- Job: insulate one end of a stator tooth from its coil, guide the wire and, at one of the tooth's two ends, hold the coil's two terminals. Both ends of all twelve teeth take the same piece: 480,000 a year.
- Datum: the core's end face (z 0) and the ring's axis, x along the tooth.
- Core: tooth 4.2 wide from x 16.9 to 24.2, a 1.4 hole at x 25.2. The bore's radius is 16, and teeth stand 30° apart.
- Coil: 60 turns of 0.5 mm wire under tension, building up 2 mm at the inner end and 3.9 at the outer.
- Paper liners beside the tooth stand 2.4 above the core.
- Terminals: 0.5 mm square pins at x 25.15, y ±2.3, up to z 9.2; wire is wrapped 1.5 high round each.
- A circuit board rests at z 7.4.
- Epoxy resin is cast round the finished winding and board; it insulates the wire ends and the bare pins from the housing.
- Housing bore: radius 26.5.
- 310 V; winding at about 125 °C.

The wire must turn over something smooth that stands higher than the paper. So a bar 3 mm high runs along the tooth, with its edges rounded by 0.6 mm above the liners' 2.4.

Two walls hold the turns. The coil reaches about 5 mm at the inner end and 6.9 at the outer; the walls are 5.2 and 7.4 high. The outer one also carries the board. It ends at radius 26.2, inside the housing, and is 11.6 wide, which leaves at least 1.3 mm to the next tooth's wall.

Each wire end passes a notch 2.2 mm wide and is wrapped there, below the board. The square pins go into round holes of 0.65 mm: only their corners bite, by 0.03 mm, so the thin wall is not spread. A tapered peg sets the piece's place on the core. One round peg does not set its angle, so the winding jig must keep the bar in line with the tooth until the coil holds it.

PBT-GF30 V0 stands the heat and does not feed a flame. It is injection-moulded, parted at the face that lies on the core, with half a degree of draft on the walls.

The model, in CadQuery:

```python
"""Tooth insulator."""

import math
import cadquery as cq

DRAFT = 1  # degrees; the walls take half of it, the notches twice
TOOTH_W = 4.2
TIP_X = 16.9
YOKE_X = 24.2
PEG_X, PEG_D, PEG_L = 25.2, 1.4, 2
LINER_LAP = 2.4
BAR_R = 0.6
BAR_T = LINER_LAP + BAR_R  # the insulator's bar, over which the wire turns
OUTER_WALL_R, OUTER_WALL_W, OUTER_WALL_H = 26.2, 11.6, 7.4
INNER_WALL_T, INNER_WALL_W, INNER_WALL_H = 0.85, 7.6, 5.2
TERMINAL_X = 25.15
TERMINAL_Y = 2.3
TERMINAL_W = 0.5
TERMINAL_DEPTH = 2.6
TERMINAL_D, TERMINAL_BITE = math.sqrt(2) * TERMINAL_W, 0.03  # square pins in round holes: only their corners cut in, and the wall is not spread
WIRE_NOTCH_W = 2.2
WIRE_NOTCH_H = 5.4
TERMINALS = [(TERMINAL_X, -TERMINAL_Y), (TERMINAL_X, TERMINAL_Y)]


def make_tooth_insulator():
    """Caps one end of a segment: a bar for the wire between two walls, a peg into the stack, and two wire notches with the terminal pins' holes."""
    bar = (
        cq.Workplane("YZ")
        .workplane(offset=TIP_X - INNER_WALL_T / 2)
        .center(0, BAR_T / 2)
        .rect(TOOTH_W, BAR_T)
        .extrude(YOKE_X - TIP_X + INNER_WALL_T)
        .edges("|X and >Z")
        .fillet(BAR_R)
    )
    half_w = OUTER_WALL_W / 2
    corner_x = math.sqrt(OUTER_WALL_R**2 - half_w**2)
    outer_wall = (
        cq.Workplane("XY")
        .moveTo(YOKE_X, -half_w)
        .lineTo(corner_x, -half_w)
        .threePointArc((OUTER_WALL_R, 0), (corner_x, half_w))
        .lineTo(YOKE_X, half_w)
        .close()
        .extrude(OUTER_WALL_H, taper=DRAFT / 2)
    )
    inner_wall = (
        cq.Workplane("XY")
        .center(TIP_X - INNER_WALL_T / 2, 0)
        .rect(INNER_WALL_T, INNER_WALL_W)
        .extrude(INNER_WALL_H, taper=DRAFT / 2)
    )
    peg = cq.Workplane(
        obj=cq.Solid.makeCone(PEG_D / 2 - 0.1, PEG_D / 2 - 0.01, PEG_L, pnt=cq.Vector(PEG_X, 0, -PEG_L))
    )
    notches = (
        cq.Workplane("XY")
        .workplane(offset=WIRE_NOTCH_H)
        .pushPoints(TERMINALS)
        .rect(4, WIRE_NOTCH_W)
        .extrude(OUTER_WALL_H, taper=-2 * DRAFT)
    )
    terminal_holes = (
        cq.Workplane("XY")
        .workplane(offset=WIRE_NOTCH_H - TERMINAL_DEPTH)
        .pushPoints(TERMINALS)
        .circle(TERMINAL_D / 2 - TERMINAL_BITE)
        .extrude(TERMINAL_DEPTH)
    )
    return bar.union(outer_wall).union(inner_wall).union(peg).cut(notches).cut(terminal_holes)


result = make_tooth_insulator()
```
